Design the upright side plate of a glazing robot's rear deck. x runs rearward from the rear axle, z up from the ground.

- Carries 13 ballast plates, 135 kg in all, on its outer face. They hang on two 25 mm bars at x = -172 and 60, z = 515.
- Stands on the chassis floor at z = 100.
- Closes the ends of two bent sheets. The wheel arch has its lower face at x = -274 and z = 413, with a 135 mm radius between. The deck has its outer faces at z = 565 and x = 190, with a 20 mm radius.
- Takes up the push of a lift cylinder standing at x = -540, up to 56 kN. It arrives through a rail packed against the outer face, and through cross plates at x = -492 to -478, which reach up to z = 203.
- The hood's rear edge is at x = -412, at deck height.
- Outdoor site use; 240 a year.

The plate has two jobs: hanging the ballast behind, and bringing the lift cylinder's push back into the deck. One flat profile does both, laser-cut from 8 mm S355 and welded in, with no bends.

Its rear follows the two sheets exactly, with the 135 mm arch and the 20 mm corner, so each sheet's end can be welded along its whole length. The front edge stops at x = -410, just behind the hood.

Below that, a foot runs forward along the floor to x = -496. That is 4 mm past the first cross plate, which leaves room for its seam. The foot reaches z = 203 there, level with the top of the cross plates, and slopes up into the front edge through a 60 mm radius, so the push meets no sharp inner corner.

The bar holes are 25.4 mm, which lets the bars slide in after coating.

CAD program (FreeCAD, mm):

```python
"""Deck side. Runs forward along the floor to the cross plates, where it takes up the lift cylinder's push.
Drawn flat: x is the brief's x, y is its height z above the ground, and the thickness runs along the program's z."""

import math
import FreeCAD as App
import Part
from FreeCAD import Vector

SLIP = 0.4
FLOOR_Z = 92
FLOOR_T = 8
KINK_X = -485
ARCH_X = -274
ARCH_R = 135
DECK_Z = 565
DECK_UNDER = 413
DECK_FRONT = -410
TAIL_X = 190
DECK_SIDE_T = 8
DECK_T = 6
FLOOR_TOP = FLOOR_Z + FLOOR_T
BEND_R6 = 14
KINK_WEB_X = KINK_X - 7
KINK_TIE_TOP = 195
DECK_TOE = KINK_WEB_X - 4
SNIPE = 8
BAR_D = 25
BAR_XS = (-172, 60)
BAR_Z = 515


def run(corners):
    """The edges of a closed line through corners (x, y) or (x, y, radius)."""
    points, bends = [Vector(c[0], c[1], 0) for c in corners], []
    for k, corner in enumerate(corners):
        here = points[k]
        if len(corner) < 3 or not corner[2]:
            bends.append((here, here, here))
            continue
        radius = corner[2]
        back = (points[k - 1] - here).normalize()
        on = (points[(k + 1) % len(points)] - here).normalize()
        half = back.getAngle(on) / 2
        reach = radius / math.tan(half)
        middle = here + (back + on).normalize() * (radius / math.sin(half) - radius)
        bends.append((here + back * reach, middle, here + on * reach))
    edges = []
    for k, (a, middle, b) in enumerate(bends):
        if (b - a).Length > 1e-6:
            edges.append(Part.Arc(a, middle, b).toShape())
        edges.append(Part.LineSegment(b, bends[(k + 1) % len(bends)][0]).toShape())
    return edges


def outline(corners):
    return Part.Face(Part.Wire(run(corners)))


def plate(shape, t, holes=()):
    """A flat piece on z = 0, with holes (x, y, d)."""
    piece = shape.extrude(Vector(0, 0, t))
    for x, y, d in holes:
        piece = piece.cut(Part.makeCylinder(d / 2, t + 2, Vector(x, y, -1)))
    return piece


shape = outline([(DECK_TOE, FLOOR_TOP), (ARCH_X, FLOOR_TOP), (ARCH_X, DECK_UNDER, ARCH_R), (TAIL_X, DECK_UNDER), (TAIL_X, DECK_Z, BEND_R6 + DECK_T),
                 (DECK_FRONT, DECK_Z), (DECK_FRONT, 260, 60), (DECK_TOE, KINK_TIE_TOP + SNIPE)])

result = plate(shape, DECK_SIDE_T, [(x, BAR_Z, BAR_D + SLIP) for x in BAR_XS])
Part.show(result)
```
